In a gauge with stacked circuit boards, three of these clamp the middle board and guide the top one into its connector. Heights are from the middle board's upper face.

- The middle board is 1.6 thick with 2.7 holes. Under it stand spacers with M2.5 threads 4.5 deep.
- The top board, also 1.6 thick with 2.7 holes, is pushed down until its underside rests at 6.5. Later it is drawn up 0.4 and must stay free to rise.
- Its connector pins meet their socket when the underside is at 10.3. The board must be lined up before that.
- The cover's ceiling is at 14.5.
- Must come out again for service.
- 15,000 a year.

One piece has to clamp below and only guide above, so it has a thread at one end and a plain pin at the other. It is turned from 4 mm hexagon bar in 303, which cuts freely; the flats take a small spanner.

The hexagon is 6.5 long. Its lower face clamps the middle board and its upper face is the shoulder on which the top board rests. The M2.5 stud is 5 long: 1.6 passes through the board and 3.4 enters the spacer, short of its 4.5 depth.

The pin is 2.4 across in a 2.7 hole, so the top board can rise without binding. It stands 5 above the shoulder, to 11.5. The board therefore finds it 1.2 mm before the connector pins touch, helped by a 0.6 chamfer at the tip. That leaves 3.0 to the ceiling.

CAD program (FreeCAD, mm):

```python
"""Guide pillar. Its pin leads the top board into its connector; its shoulder keeps that board level while the cover goes on."""

import math

import FreeCAD as App
import Part
from FreeCAD import Vector

SCREW = 2.5
TIP_EDGE = 0.3
PILLAR_FLATS = 4
PILLAR_H = 6.5
PILLAR_STUD = 5
GUIDE_D = 2.4
GUIDE_H = 5
GUIDE_TIP = 0.6


def shank(d, length):
    stud = Part.makeCylinder(d / 2, length, Vector(0, 0, -length))
    tip = [e for e in stud.Edges if e.CenterOfMass.z < -length + 0.01]
    return stud.makeChamfer(TIP_EDGE, tip)


def standoff():
    radius = PILLAR_FLATS / 2 / math.cos(math.radians(30))
    corners = [
        Vector(radius * math.cos(math.radians(60 * i)), radius * math.sin(math.radians(60 * i)), 0)
        for i in range(6)
    ]
    hexagon = Part.Face(Part.makePolygon(corners + [corners[0]]))
    body = hexagon.extrude(Vector(0, 0, PILLAR_H))
    return body.fuse(shank(SCREW, PILLAR_STUD)).removeSplitter()


guide = Part.makeCylinder(GUIDE_D / 2, PILLAR_H + GUIDE_H)
tip = [e for e in guide.Edges if e.CenterOfMass.z > PILLAR_H + GUIDE_H - 0.01]
guide = guide.makeChamfer(GUIDE_TIP, tip)
pillar = standoff().fuse(guide).removeSplitter()

result = pillar
Part.show(result)
```
